Inside a drum motor's turning 202 mm bore, this stationary part joins the front shaft to the motor and carries the gears between them. Measured from its front face, the shaft's 122 mm flange sits at 0, with four M10 screws and two 8 mm dowels on a 100 mm circle; the motor sits at 107 mm, with a 138 mm register and four M6 threads on a 160 mm circle; the rotor's 25 × 52 × 15 mm bearing is on the axis at 79 mm; and 54 mm below are the lay shaft's bearings, 35 × 72 × 17 mm at the front face and 15 × 42 × 13 mm at 76 mm, with an 87 mm wheel between them that must dip in oil. A tooth force of up to 4,440 N acts on the lay shaft 31 mm ahead of the face, the belt adds 328 N m of bending, six leads pass above the wheel, one of them from an M4 earth screw on the motor side of the rear wall, and 3,000 are made yearly.

The part is two bearing walls held in line by a hood. A356 cast in a metal die round a sand core gives that hollow shape, and 3,000 a year carry the die. Faces and bearing seats are then machined.

The overhung tooth force loads the front lay-shaft bearing most: 4,440 / cos 20° × 113.5 / 74 = 7,250 N at the start. That plate is therefore 22 mm thick, and the rear wall 10 mm. The hood's 8 mm wall widens from 124 to 142 mm toward the motor, with ribs on top and at both sides. Between the walls it is open from 22 mm below the axis, so the wheel reaches the oil.

The front seat is bored 0.05 mm tight, because aluminium outgrows the steel ring when hot; it grips up to about 90 °C. The rear lay-shaft seat is open toward the motor, so its bearing and circlip go in from there.

Leads pass a hole in the rear wall and an opening in the front plate. Two holes in the hood take a cable tie that holds them clear of the gears.

The model, in FreeCAD:

```python
"""Gearbox frame. Z runs along the axis from the front face toward the motor; Y points up."""

import math
import FreeCAD as App
import Part
from FreeCAD import Vector

SHAFT_FLANGE_T = 12
FLANGE_CIRCLE, FLANGE_SCREW_ANGLES, DOWEL_ANGLES = 100, (-30, 40, 140, 210), (5, 175)
DOWEL_D, DOWEL_L, DOWEL_FIT = 8, 24, 0.02  # ISO 2338
CENTRES = 54
GEARBOX_L, GEARBOX_WALL, GEARBOX_DRAFT, GEARBOX_STOCK, CAST_R = 107, 8, 2, 1.5, 4
FRONT_PLATE_D, FRONT_PLATE_T, FRONT_BOSS_D = 124, 22, 85
HOOD_END_D, HOOD_EDGE = 142, 22  # the hood is open from HOOD_EDGE below the axis
RIBS, RIB_T, RIB_H, RIB_R = 3, 10, 6, 2.5  # at both sides and on top, thick enough to feed the front plate as it freezes; sizes at the front face
BACK_WALL_AT, BACK_WALL_T, BACK_BOSS_D, BACK_BOSS_END = 75, 10, 66, 101
PINION_FRONT_BEARING, PINION_REAR_BEARING = (35, 72, 17), (15, 42, 13)  # ISO 15: NJ207, 6302; each takes the thrust one way
PINION_SEAT_FIT = 0.05  # the aluminium seat grips the roller bearing up to 90 C, and takes up part of its C3 play
PINION_SEAT_L = PINION_FRONT_BEARING[2] + 0.2  # so that the front shaft's flange bears on the frame, not on the bearing
PINION_REAR_BEARING_AT, ROTOR_BEARING_AT, ABUTMENT = 76, 79, 3.5
PINION_ENTRY_D, PINION_ENTRY_AT = 45, 95  # the rear seat is open from behind, for its bearing and the press's sleeves
PINION_GROOVE_D = 44.5
PINION_GROOVE_W = 1.85
PINION_GROOVE_AT = PINION_REAR_BEARING_AT + PINION_REAR_BEARING[2]
LEAD_GAP_R, LEAD_GAP_CORNER = 12, (14, 30)  # the leads' opening in the front plate
PLATE_POCKET, PLATE_POCKET_DEPTH, PLATE_POCKET_AT, PLATE_POCKET_ANGLE = (34, 16), 15, (31, 3), 75  # keep its walls even
WALL_HOLE_D, WALL_HOLE_CIRCLE, WALL_HOLE_ANGLES = 16, 96, (0, 90, 180)  # for oil, and at the top for the leads
TIE_AT, TIE_HOLE_D, TIE_HOLES_APART = 48, 5, 24
FRAME_EARTH_ANGLE = 138  # on the circle of those holes, behind the back wall
FLANGE_SCREW_DEPTH, DOWEL_DEPTH = FRONT_PLATE_T + CAST_R, DOWEL_L - SHAFT_FLANGE_T + 2
MOTOR_FLANGE_D = 174
COVER_FLANGE_T = 10
MOTOR_SCREW_CIRCLE = 160
MOTOR_SCREWS = 4
MOTOR_HOLE_D, SPOT_FACE_D, SPOT_FACE_DEPTH = 6.6, 12, 1
REGISTER_D, REGISTER_L, REGISTER_PLAY = 138, 4, 0.06  # H8/h8
GEARBOX_FLANGE_AT = GEARBOX_L - COVER_FLANGE_T - SPOT_FACE_DEPTH
ROTOR_FRONT_BEARING = (25, 52, 15)
BORE_GROOVE_D = 55
BORE_GROOVE_W = 2.15
FLANGE_SCREW = (10, 35, 16, 10, 8)
EARTH_SCREW = (4, 8, 8, 3.1)
X, Y, Z = Vector(1, 0, 0), Vector(0, 1, 0), Vector(0, 0, 1)


def tan(degrees):
    return math.tan(math.radians(degrees))


def polar(radius, degrees):
    return radius * math.cos(math.radians(degrees)), radius * math.sin(math.radians(degrees))


def closed_wire(corners):
    """Straight lines from corner to corner; each corner is one point, or the three points of an arc."""
    edges = []
    for corner, following in zip(corners, corners[1:] + corners[:1]):
        if len(corner) == 3:
            edges.append(Part.Arc(*corner).toShape())
        if not corner[-1].isEqual(following[0], 1e-6):
            edges.append(Part.makeLine(corner[-1], following[0]))
    return Part.Wire(edges)


def outline(*corners, across=X):
    """A closed outline, as a rule the half section (radius, z) of a round piece. A third number rounds that corner."""
    points = [across * corner[0] + Z * corner[1] for corner in corners]
    path = []
    for i, corner in enumerate(corners):
        point = points[i]
        if len(corner) == 3:
            radius = corner[2]
            back = (points[i - 1] - point).normalize()
            ahead = (points[(i + 1) % len(points)] - point).normalize()
            half = back.getAngle(ahead) / 2
            inward = (back + ahead).normalize()
            run = radius / math.tan(half)
            path.append((point + back * run, point + inward * (radius / math.sin(half) - radius), point + ahead * run))
        else:
            path.append((point,))
    return Part.Face(closed_wire(path))


def turned(*corners):
    """A round piece on Z, from its half section."""
    return outline(*corners).revolve(Vector(0, 0, 0), Z, 360)


def bore(diameter, start, end, at=(0, 0)):
    """A round hole along Z, to be cut out of a piece."""
    return Part.makeCylinder(diameter / 2, abs(end - start), Vector(at[0], at[1], min(start, end)))


def hull(circles, z):
    """Circles, each (place, radius), listed anticlockwise, and the tangents between them."""
    sides = []
    for (near, near_r), (far, far_r) in zip(circles, circles[1:] + circles[:1]):
        dx, dy = far[0] - near[0], far[1] - near[1]
        sides.append(math.degrees(math.atan2(dy, dx) - math.acos((near_r - far_r) / math.hypot(dx, dy))))
    arcs = []
    for (place, radius), start, end in zip(circles, sides[-1:] + sides[:-1], sides):
        sweep = (end - start) % 360
        arcs.append([Vector(place[0], place[1], z) + Vector(*polar(radius, start + part * sweep), 0) for part in (0, 0.5, 1)])
    return closed_wire(arcs)


def tapered(circles, depth, taper):
    """The hull of the circles, from the rough front face to a depth; it narrows by the taper on each side."""
    inset = (depth + GEARBOX_STOCK) * tan(taper)
    front = hull(circles, -GEARBOX_STOCK)
    back = hull([(place, radius - inset) for place, radius in circles], depth)
    return Part.makeLoft([front, back], True, True)


def joint(shape, first, second, above):
    """The edges of the shape where the first pieces meet the second ones, higher than a place on Z."""
    skins = [Part.makeCompound([shell for piece in pieces for shell in piece.Shells]) for pieces in (first, second)]
    edges = []
    for edge in shape.Edges:
        if edge.CenterOfMass.z > above:
            middle = Part.Vertex(edge.valueAt((edge.FirstParameter + edge.LastParameter) / 2))
            if all(skin.distToShape(middle)[0] < 0.001 for skin in skins):
                edges.append(edge)
    return edges


def hood_radius(z):
    """The outside of the gearbox's conical hood."""
    return FRONT_PLATE_D / 2 + (HOOD_END_D - FRONT_PLATE_D) / 2 * z / GEARBOX_FLANGE_AT


def gearbox_rib():
    """On +X; it grows higher and thicker toward the flange."""
    front, foot = -GEARBOX_STOCK, GEARBOX_FLANGE_AT + 1
    side = outline((0, front), (hood_radius(front) + RIB_H, front), (MOTOR_FLANGE_D / 2 - 2, foot), (0, foot))
    thin, thick = (RIB_T / 2 + z * tan(GEARBOX_DRAFT) for z in (front, foot))
    section = outline((-thin, front), (thin, front), (thick, foot), (-thick, foot), across=Y)
    rib = side.translated(Y * -RIB_T).extrude(Y * (2 * RIB_T)).common(section.extrude(X * MOTOR_FLANGE_D))
    return rib.makeFillet(RIB_R, [e for e in rib.Edges if e.BoundBox.XMin > 1 and e.BoundBox.ZLength > 1])


def pocket_outline(inset, z):
    """The hood's inside less the boss, which reaches down from the axis."""
    outer, inner, corner = HOOD_END_D / 2 - GEARBOX_WALL - inset, BACK_BOSS_D / 2 + inset, 1.5 * CAST_R - inset
    x = inner + corner
    y = -math.sqrt((outer - corner) ** 2 - x ** 2)
    last = 360 + math.degrees(math.atan2(y, x))
    right = [Vector(x, y, z) + Vector(*polar(corner, angle), 0) for angle in (180, (180 + last) / 2, last)]
    left = [Vector(-point.x, point.y, z) for point in reversed(right)]
    return closed_wire([
        right, (right[2], Vector(0, outer, z), left[0]), left,
        (Vector(-inner, 0, z), Vector(0, inner, z), Vector(inner, 0, z))])


def gearbox_pocket():
    """The hollow behind the back wall, round the boss that holds the output pinion's rear bearing and the rotor's front one."""
    floor = BACK_WALL_AT + BACK_WALL_T
    inset = (BACK_BOSS_END - floor) * tan(GEARBOX_DRAFT)
    pocket = Part.makeLoft([pocket_outline(inset, floor), pocket_outline(0, BACK_BOSS_END)], True, True)
    return pocket.makeFillet(CAST_R - 1, [e for e in pocket.Edges if e.CenterOfMass.z < floor + 0.01])


def gear_room():
    """Between the front plate and the back wall, under the hood."""
    front, back = ((hood_radius(z) - GEARBOX_WALL, z, CAST_R) for z in (FRONT_PLATE_T, BACK_WALL_AT))
    return turned((0, FRONT_PLATE_T), front, back, (0, BACK_WALL_AT))


def plate_pocket():
    """On the +X side of the front plate."""
    length, width = PLATE_POCKET
    dx, dy = polar((length - width) / 2, PLATE_POCKET_ANGLE)
    x, y = PLATE_POCKET_AT
    pocket = tapered([((x - dx, y - dy), width / 2), ((x + dx, y + dy), width / 2)], PLATE_POCKET_DEPTH, 2 * GEARBOX_DRAFT)
    return pocket.makeFillet(CAST_R, [e for e in pocket.Edges if e.CenterOfMass.z > PLATE_POCKET_DEPTH - 0.01])


def cored_seat(bearing, mouth, shoulder, end=None):
    """The room for a bearing as it is cast, with draft and machining stock; blind, or through to end."""
    r, hole, lean = bearing[1] / 2 - GEARBOX_STOCK, bearing[1] / 2 - ABUTMENT - GEARBOX_STOCK, tan(GEARBOX_DRAFT)
    floor = shoulder - math.copysign(GEARBOX_STOCK, shoulder - mouth)
    through = [(hole, floor), (hole - abs(end - floor) * lean, end), (0, end)] if end else [(0, floor)]
    return turned((0, mouth), (r, mouth), (r - abs(floor - mouth) * lean, floor, 2), *through)


def gearbox_casting():
    """Two bearing walls under a ribbed hood, open below so that the wheel dips in the oil; with its machining stock."""
    s, flange_at, pinion, lean = GEARBOX_STOCK, GEARBOX_FLANGE_AT, Vector(0, -CENTRES, 0), tan(GEARBOX_DRAFT)
    rim, spigot, mouth, boss = MOTOR_FLANGE_D / 2 + s, REGISTER_D / 2 + s, HOOD_END_D / 2 - GEARBOX_WALL + 1.5, BACK_BOSS_D / 2 - 1
    face, end, boss_at = GEARBOX_L + s, GEARBOX_L + REGISTER_L + s, BACK_WALL_AT - CAST_R

    hood = turned((0, -s), (hood_radius(-s), -s), (HOOD_END_D / 2, flange_at, CAST_R), (rim + 10, flange_at), (rim + 10, end), (0, end))
    ribs = [gearbox_rib().rotated(Vector(0, 0, 0), Z, i * 180 / (RIBS - 1)) for i in range(RIBS)]
    frame = hood.multiFuse(ribs).removeSplitter()
    ribbed = frame.makeFillet(RIB_R, joint(frame, [hood], ribs, 0))

    # round the output pinion's rear bearing, and 1 mm into the flange
    rear_boss = Part.makeCone(boss - (flange_at - boss_at) * lean, boss + lean, flange_at + 1 - boss_at, pinion + Z * boss_at)
    frame = ribbed.fuse(rear_boss).removeSplitter()
    frame = frame.makeFillet(RIB_R, joint(frame, [ribbed], [rear_boss], BACK_WALL_AT))

    frame = frame.cut(turned(  # the flange's rim and face, and the spigot
        (rim, boss_at), (rim + 20, boss_at), (rim + 20, end), (spigot, end), (spigot + 0.2, face, 1), (rim - (face - flange_at) * lean, face, 1), (rim, flange_at)))
    front_plate = tapered([((0, 0), FRONT_PLATE_D / 2 - 6), ((0, -CENTRES), FRONT_BOSS_D / 2)], FRONT_PLATE_T, -GEARBOX_DRAFT)
    frame = frame.fuse(front_plate).removeSplitter()

    opening = outline(
        (-2 * rim, FRONT_PLATE_T), (-HOOD_EDGE, FRONT_PLATE_T, CAST_R), (-HOOD_EDGE, BACK_WALL_AT, CAST_R), (-2 * rim, BACK_WALL_AT), across=Y)
    lead_gap = [((0, 0), LEAD_GAP_R), (LEAD_GAP_CORNER, LEAD_GAP_R), ((-LEAD_GAP_CORNER[0], LEAD_GAP_CORNER[1]), LEAD_GAP_R)]
    hollows = [
        gear_room(),
        gearbox_pocket(),
        turned((0, BACK_BOSS_END), (mouth, BACK_BOSS_END, 1.5), (mouth + (end - BACK_BOSS_END) * lean, end), (0, end)),
        opening.translated(X * -rim).extrude(X * (2 * rim)),
        tapered(lead_gap, FRONT_PLATE_T, GEARBOX_DRAFT),
        plate_pocket(),
        plate_pocket().mirror(Vector(0, 0, 0), X),
        cored_seat(PINION_FRONT_BEARING, -s, PINION_FRONT_BEARING[2], FRONT_PLATE_T).translated(pinion),
        cored_seat(PINION_REAR_BEARING, BACK_WALL_AT, GEARBOX_FLANGE_AT).translated(pinion),
        cored_seat(ROTOR_FRONT_BEARING, BACK_BOSS_END, ROTOR_BEARING_AT, BACK_WALL_AT),
    ]
    for angle in WALL_HOLE_ANGLES:
        at = Vector(*polar(WALL_HOLE_CIRCLE / 2, angle), BACK_WALL_AT)
        hollows.append(Part.makeCone(WALL_HOLE_D / 2 - BACK_WALL_T * lean, WALL_HOLE_D / 2, BACK_WALL_T, at))
    for hollow in hollows:
        frame = frame.cut(hollow)
    return frame.removeSplitter()


def bearing_seat(bearing, fit, mouth, shoulder, end):
    """The room for a bearing, with a lead-in and a shoulder for its outer ring."""
    r, abutment, lead_in = (bearing[1] - fit) / 2, bearing[1] / 2 - ABUTMENT, math.copysign(0.5, end - mouth)
    return turned((0, mouth), (r + 0.5, mouth), (r, mouth + lead_in), (r, shoulder), (abutment, shoulder), (abutment, end), (0, end))


flange, register, end = MOTOR_FLANGE_D / 2, (REGISTER_D - REGISTER_PLAY) / 2, GEARBOX_L + REGISTER_L
rear_seat, groove_at, wall_end = PINION_REAR_BEARING[1] / 2, ROTOR_BEARING_AT + ROTOR_FRONT_BEARING[2], BACK_WALL_AT + BACK_WALL_T
pinion = (0, -CENTRES)
frame = gearbox_casting().common(turned(  # both faces, the rim and the spigot
    (0, 0), (2 * flange, 0), (2 * flange, wall_end), (flange, wall_end), (flange, GEARBOX_L - 0.5), (flange - 0.5, GEARBOX_L), (register, GEARBOX_L),
    (register, end - 0.5), (register - 0.5, end), (0, end)))

cuts = [
    bearing_seat(PINION_FRONT_BEARING, PINION_SEAT_FIT, 0, PINION_SEAT_L, FRONT_PLATE_T).translated(Vector(*pinion, 0)),
    bore(2 * rear_seat, BACK_WALL_AT, PINION_ENTRY_AT, pinion),
    bore(PINION_GROOVE_D, PINION_GROOVE_AT, PINION_GROOVE_AT + PINION_GROOVE_W, pinion),
    bore(PINION_ENTRY_D, PINION_ENTRY_AT, end, pinion),
    Part.makeCone(rear_seat, rear_seat + 0.5, 0.5, Vector(*pinion, PINION_ENTRY_AT - 0.5)),
    bearing_seat(ROTOR_FRONT_BEARING, 0, BACK_BOSS_END, ROTOR_BEARING_AT, BACK_WALL_AT),
    bore(BORE_GROOVE_D, groove_at, groove_at + BORE_GROOVE_W),
]
for angle in FLANGE_SCREW_ANGLES:
    cuts.append(bore(FLANGE_SCREW[0], 0, FLANGE_SCREW_DEPTH, polar(FLANGE_CIRCLE / 2, angle)))
for angle in DOWEL_ANGLES:
    cuts.append(bore(DOWEL_D - DOWEL_FIT, 0, DOWEL_DEPTH, polar(FLANGE_CIRCLE / 2, angle)))
for i in range(MOTOR_SCREWS):
    at = polar(MOTOR_SCREW_CIRCLE / 2, 45 + i * 360 / MOTOR_SCREWS)
    cuts.append(bore(MOTOR_HOLE_D, wall_end, GEARBOX_L, at))
    cuts.append(bore(SPOT_FACE_D, wall_end, GEARBOX_L - COVER_FLANGE_T, at))
cuts.append(bore(EARTH_SCREW[0], BACK_WALL_AT, wall_end, polar(WALL_HOLE_CIRCLE / 2, FRAME_EARTH_ANGLE)))
for x in (-TIE_HOLES_APART / 2, TIE_HOLES_APART / 2):  # a cable tie through these holds the leads under the top rib
    cuts.append(Part.makeCylinder(TIE_HOLE_D / 2, flange, Vector(x, 0, TIE_AT), Y))
for piece in cuts:
    frame = frame.cut(piece)

result = frame.removeSplitter()
Part.show(result)
```
